Solid copper wires of 22 to 26 AWG (0.64 to 0.40 mm), 1.0 to 1.5 mm over the insulation, must be connected to a circuit board by one stroke of a punch-down tool, without stripping. The contact stands in a plastic cell 3 mm square, along its diagonal, so the wire crosses it at 45 degrees. Taking the cell's floor as datum, the wire's seat is 5 mm up and the cell is open above. The floor is 1.5 mm thick, can be slotted to hold the contact, and rests on a 1.6 mm board with a 1.1 mm plated hole. The joint has to stay tight for the life of the building's cabling, at -10 to 60 °C. Each panel has 192 of them, which makes 5,760,000 a year.

At nearly six million a year the contact should be a flat blank with no bends. It is a fork, stamped from spring-hard phosphor bronze 0.5 mm thick and then tinned.

The 45-degree stance does much of the work. A 0.6 mm slot, wide enough to punch cleanly, leaves only 0.6 cos 45° - 0.5 sin 45° = 0.07 mm clear across the wire. Even 0.40 mm copper therefore has to force the tines apart. A V-shaped mouth leads the wire in and cuts its insulation.

The tines taper from 3.6 mm over both to 2.7 mm at the tip. A 0.64 mm wire spreads each by up to 0.4 mm where it sits. The taper gives each tip about 0.6 mm before it meets the cell's wall; untapered tines would have less than 0.2 mm. But the wire lies some 3.8 mm above the slot's root and the tip 6.2 mm, so at the full 0.4 mm the tip moves at least 0.4 × 6.2 / 3.8 = 0.65 mm and meets the wall. Whether the copper gives enough for the tips to stay clear on the thickest wire has to be tested. The slot ends in a round root, which spares the most strained spot a sharp corner.

Even so, the tines yield. Each is 1.5 mm wide at its root, where a spread of 0.4 mm means a strain of 1.5 × 1.5 × 0.4 / 3.8² = 6%; spring-hard bronze yields at about 0.6%. Notched copper and twisting tines ease this, but not tenfold. The tines therefore take a set, and only their spring-back holds the wire. Whether that keeps the joint tight for life, and whether the roots stay free of cracks, has to be tested on the thickest and the thinnest wire before the fork is released. A fork that has held a thick wire may no longer grip a thinner one.

Shoulders rest on the cell's floor, a 1.4 mm shank is pressed into it, and a 0.75 mm tail passes through the board for soldering.

The part in FreeCAD (millimetres):

```python
"""IDC contact. A flat fork whose V mouth slices the insulation; its shank is stitched into the housing's floor, up to its shoulders at y = 0."""

import FreeCAD as App
import Part
from FreeCAD import Vector

tail_l = 3
idc_floor = 1.5
fork_t, fork_w, fork_tip, fork_h, fork_slot, fork_root, fork_shank, fork_tail = 0.5, 3.6, 2.7, 8, 0.6, 1.8, 1.4, 0.75

w, k, t, s = fork_w / 2, fork_shank / 2, fork_tail / 2, fork_slot / 2
tip, heel = -idc_floor - tail_l, fork_root + s
z = -fork_t / 2

half = [
    (t - 0.2, tip),
    (t, tip + 0.5),
    (t, -idc_floor),
    (k, 0.3 - idc_floor),
    (k, 0),
    (w, 0),
    (w, heel),
    (fork_tip / 2, fork_h),
    (fork_tip / 2 - 0.3, fork_h),
    (s, fork_h - 1.2),
    (s, heel),
]
right = [Vector(x, y, z) for x, y in half]
left = [Vector(-x, y, z) for x, y in reversed(half)]

outline = Part.makePolygon(left + right)
root = Part.Arc(right[-1], Vector(0, fork_root, z), left[0]).toShape()  # the slot's round root

result = Part.Face(Part.Wire(outline.Edges + [root])).extrude(Vector(0, 0, fork_t))
Part.show(result)
```
